Design an outer limb for the core of a 1,000 kVA, 50 Hz transformer. It stands between two yokes and carries one phase's coil. Sizes are in mm from the limb's centre.

- Flux: 15.4 V a turn, at 1.6 T or less in the net steel, which is 96% of the stack. Idle loss is paid for all year.
- The yokes are 220 high, on axes 982 apart, built of the same sheet widths as the limb. Their ends are cut at 45° across the corner. From book to book, the cut moves 5 to either side along the sheet; a book is 13 thick in the widest packet, but the middle one is 26.
- Nothing may stand beyond the yokes' outer edges.
- The finished coil is lowered over the limb before the top yoke is fitted. The limb must stay within a radius of 130, and within 120 of its axis at front and rear, where tie plates stand.
- The stacking table has two pins for holes of 10, 550 apart.
- 600 a year.

A round coil and flat sheets conflict, so the limb is stepped. Six widths, 220, 200, 180, 150, 120 and 90, build a stack 236 deep inside a radius of 128. That gives 435 cm² of net steel and 15.4 / (4.44 × 50 × 0.0435) = 1.59 T. The largest square in a radius of 130 has only 324 cm² net and would need 2.1 T, which is past saturation.

The sheets are grain-oriented steel, sheared and stacked, with the grain along the limb. At the corners the flux turns through 90°. The 45° ends let it pass from one sheet's grain to the next; a square butt joint would send it across the grain.

The mitres shift by 10 from book to book, so each joint is bridged by steel in the books beside it. Tips that the shift would push out are cropped level with the yokes' edges, at 1,202 overall in the widest packet.

A book is three sheets of 0.3, drawn as 1 thick, and the cut shifts by the same 10 in turn through every packet. Flux from a book's middle sheet passes square through only one other to reach the next book; in the middle book, which has six sheets, it passes through two. A book of 13, as the brief gives for the yokes, would hold some 42 sheets, and the flux would have to pass through about 20 of them, which costs idle loss. The price is some 250 books to lay instead of 19, as three sheets stack to 0.94 and the full 236 must be filled.

The yokes must be stacked alike, as books of 13 would not interleave with these. Their designer is asked for books of three sheets, drawn as 1, in every packet, and six sheets in the middle, with the cut still moving 5 to either side.

Two holes of 10, at 275 from the middle, fit the table's pins and keep the sheets in line. Each takes 10 from the width, which leaves 413 cm² of net steel and 1.68 T beside it. That is above the 1.6 T asked, but only over the 10 of the hole's height, and it adds under 1% to the limb's idle loss.

CAD program (CadQuery, mm):

```python
"""Outer limb. The right one; the left is turned round."""

import cadquery as cq

CHANNEL_W = 70
PITCH = 550
STEPS = ((220, 65), (200, 79), (180, 91), (150, 103), (120, 112), (90, 118))  # sheet width, half stack
CORE_W, CORE_Y = STEPS[0][0], STEPS[-1][1]
BOOK_T, STEP_LAP = 1, 10  # a book is three sheets of 0.3, in the yokes too
STACK_HOLE_D, STACK_HOLE_PITCH = 10, PITCH  # for the pins of the stacking table
CORE_PAD = (160, 2 * CORE_Y, 5)
LOWER_YOKE_Z, UPPER_YOKE_Z = CHANNEL_W + CORE_PAD[2] + CORE_W / 2, 1167
LIMB_L = UPPER_YOKE_Z - LOWER_YOKE_Z

BOOKS = [(width, depth + BOOK_T) for (_, inner), (width, outer) in zip(((0, 0), *STEPS), STEPS) for depth in range(inner, outer, BOOK_T)]  # from the middle of the stack outward


def stacked(outline, length):
    """Books of sheets along y, their tips cropped; outline gives a sheet's corners from its half width and the shift of its mitres."""
    half = cq.Workplane("XZ")
    start = 0
    for k, (width, depth) in enumerate(BOOKS):
        corners = outline(width / 2, (-1) ** k * STEP_LAP / 2)
        sheet = (
            cq.Sketch()
            .polygon([*corners, corners[0]])
            .rect(width, length + width, mode="i")
        )
        book = cq.Workplane("XZ", origin=(0, -start, 0)).placeSketch(sheet).extrude(depth - start)
        half.add(book)
        start = depth
    holes = (
        cq.Workplane("XZ")
        .pushPoints([(0, -STACK_HOLE_PITCH / 2), (0, STACK_HOLE_PITCH / 2)])
        .circle(STACK_HOLE_D / 2)
        .extrude(CORE_Y + 1, both=True)
    )
    return half.combine().mirror("XZ", union=True).cut(holes)


end = LIMB_L / 2

result = stacked(lambda h, s: [(-h, s + h - end), (h, s - h - end), (h, end + h - s), (-h, end - h - s)], LIMB_L)
```
